In a drone's camera gimbal, this part links the yaw motor to the roll motor. Datum: centre of the camera ball, x forward, z up.

- Yaw motor: 30 mm across, 15 mm high, axis upright at x = -17. Its turning face is at z = 51, under a fixed plate at z = 66.
- Roll motor: same size, axis along x through the datum; its fixed face is at x = -66.5 and its body lies ahead of that.
- Both take three M2 screws on a 19 mm circle.
- The ball, 42.5 mm in radius, moves freely underneath. The yoke that carries it sits on the roll motor's turning face at x = -51.5 and rolls 40° each way; its sides are 36 mm high and reach y = ±44.5.
- Four 1.4 mm leads pass from the yaw motor's hollow shaft to the roll motor, out of the rain; two of them go on through its shaft.
- A rear cap has a 31.6 mm spigot and two barbed tabs, 5 mm wide, 33.1 mm across.
- Yaw must stop against a nut under the plate, 23 mm ahead of the yaw axis.
- Peak torque 0.1 N m. 100 a year.

The leads set the form. They run level from under the yaw motor and have to turn down to the roll motor without a kink, so the arm is a quarter bend between radii of 30 and 40 mm, with a channel of 4.4 x 7.3 mm inside. A milled arm would need a lid over that channel; PA12 printed from powder doesn't.

At the top, a 38 mm cup surrounds the yaw motor with a 2 mm wall. Its underside is at z = 45, which clears the ball by 2.5 mm and the yoke, at full roll, by 2.6 mm. The screws are sunk so that 3 mm of floor is clamped. At the rear, a 36 mm barrel holds the roll motor on a 3 mm web, with an 11 mm hole for the leads. Behind the web, 6.5 mm of depth gives access to the motor's screws, and two grooves take the cap's barbs.

A lug of 5 x 5 x 4 mm on the cup meets the nut and stops the yaw before the leads are wound up.

CAD program (FreeCAD, mm):

```python
"""Yaw arm."""

import math

import FreeCAD as App
import Part
from FreeCAD import Vector

CLEAR = {2: 2.4, 2.5: 2.9, 3: 3.4, 4: 4.5}  # clearance holes, ISO 273
YAW_X, YAW_Z = -17, 66  # the yaw motor's mounting face
ROLL_X = -66.5
GM_H = 15
GM_PCD = 19
GM_GRIP, GM_HEAD = 3, 4.4  # under its M2 screws, and their counterbore
YAW_CUP_D, YAW_FLOOR, YAW_ARM_W, YAW_ARM_R, YAW_ARM_X = 38, 6, 15, (30, 40), -35
YAW_LUG = (5, 5, 4)
BARREL_D = 36
BARREL_BORE = 32
BARREL_FROM = -76
TAB_W = 5
BARB_Z = -4.5
CHANNEL_W = 3.4
UP, ALONG = Vector(0, 0, 1), Vector(1, 0, 0)
FAR = 400  # longer than any cut


def ring_of(d, count, start=0):
    angles = [math.radians(start + 360 * k / count) for k in range(count)]
    return [(d / 2 * math.cos(a), d / 2 * math.sin(a)) for a in angles]


def bosses(places, d, length, way):
    """Round bosses that run from each place along that way."""
    return [Part.makeCylinder(d / 2, length, Vector(*place), way) for place in places]


GM_HOLES = ring_of(GM_PCD, 3)


def two_sectors(x, length, d0, d1, width):
    """The two sides of a ring about the barrel's axis."""
    start = Vector(x, 0, 0)
    ring = Part.makeCylinder(d1 / 2, length, start, ALONG).cut(
        Part.makeCylinder(d0 / 2, length, start, ALONG))
    return ring.common(Part.makeBox(FAR, FAR, width, Vector(x - FAR / 2, -FAR / 2, -width / 2)))


def make_yaw_arm():
    """From the yaw motor's cup round to the roll motor's barrel, hollow for the cable."""
    face = YAW_Z - GM_H
    low, floor = face - YAW_FLOOR, ROLL_X - GM_GRIP - BARREL_FROM
    centre = (YAW_ARM_X, low - YAW_ARM_R[0])

    def bend(r0, r1, reach, foot, width):
        def at(x, z):
            return Vector(centre[0] + x, -width / 2, centre[1] + z)

        def quarter(r):
            s = r * math.sqrt(0.5)
            return Part.Arc(at(0, r), at(-s, s), at(-r, 0)).toShape()

        def line(a, b):
            return Part.LineSegment(a, b).toShape()

        side = Part.Wire([
            line(at(reach, r0), at(0, r0)),
            quarter(r0),
            line(at(-r0, 0), at(-r0, -foot)),
            line(at(-r0, -foot), at(-r1, -foot)),
            line(at(-r1, -foot), at(-r1, 0)),
            quarter(r1),
            line(at(0, r1), at(reach, r1)),
            line(at(reach, r1), at(reach, r0)),
        ])
        return Part.Face(side).extrude(Vector(0, width, 0))

    arm = bend(*YAW_ARM_R, 8, 6, YAW_ARM_W)
    arm = arm.makeFillet(2, [e for e in arm.Edges if isinstance(e.Curve, Part.Circle)])

    profile = [(low, 0), (low, YAW_CUP_D - 4), (low + 2, YAW_CUP_D), (YAW_Z - 1, YAW_CUP_D), (YAW_Z - 1, 0), (low, 0)]
    section = Part.Face(Part.makePolygon([Vector(YAW_X + d / 2, 0, z) for z, d in profile]))
    cup = section.revolve(Vector(YAW_X, 0, 0), UP, 360)
    lug = Part.makeBox(*YAW_LUG, Vector(
        YAW_X - YAW_CUP_D / 2 - YAW_LUG[0] + 0.5, -YAW_LUG[1] / 2, YAW_Z - 1 - YAW_LUG[2]))
    barrel = bosses([(BARREL_FROM, 0, 0)], BARREL_D, ROLL_X + GM_H - 0.8 - BARREL_FROM, ALONG)
    for part in [cup, lug] + barrel:
        arm = arm.fuse(part).removeSplitter()

    rotor_screws = [(YAW_X + x, y, face - GM_GRIP) for x, y in GM_HOLES]
    stator_screws = [(ROLL_X - GM_GRIP, y, -x) for x, y in GM_HOLES]

    cuts = bosses([(YAW_X, 0, face)], YAW_CUP_D - 4, GM_H, UP)
    cuts += bosses([(ROLL_X, 0, 0)], BARREL_BORE, GM_H, ALONG)
    cuts += bosses([(BARREL_FROM, 0, 0)], BARREL_BORE, floor, ALONG)
    cuts += bosses([(BARREL_FROM, 0, 0)], 11, 20, ALONG)
    cuts.append(two_sectors(BARREL_FROM - BARB_Z, floor + BARB_Z, BARREL_BORE - 1, BARREL_BORE + 1.8, TAB_W + 1))
    cuts.append(bend(YAW_ARM_R[0] + 1.2, YAW_ARM_R[1] - 1.5, YAW_X - YAW_ARM_X + 3, 2, CHANNEL_W + 1))
    cuts += bosses(rotor_screws, CLEAR[2], GM_GRIP + 0.5, UP)
    cuts += bosses([(x, y, z - 8) for x, y, z in rotor_screws], GM_HEAD, 8, UP)
    cuts += bosses(stator_screws, CLEAR[2], GM_GRIP + 0.5, ALONG)
    for tool in cuts:
        arm = arm.cut(tool)
    return arm.removeSplitter()


result = make_yaw_arm()
Part.show(result)
```
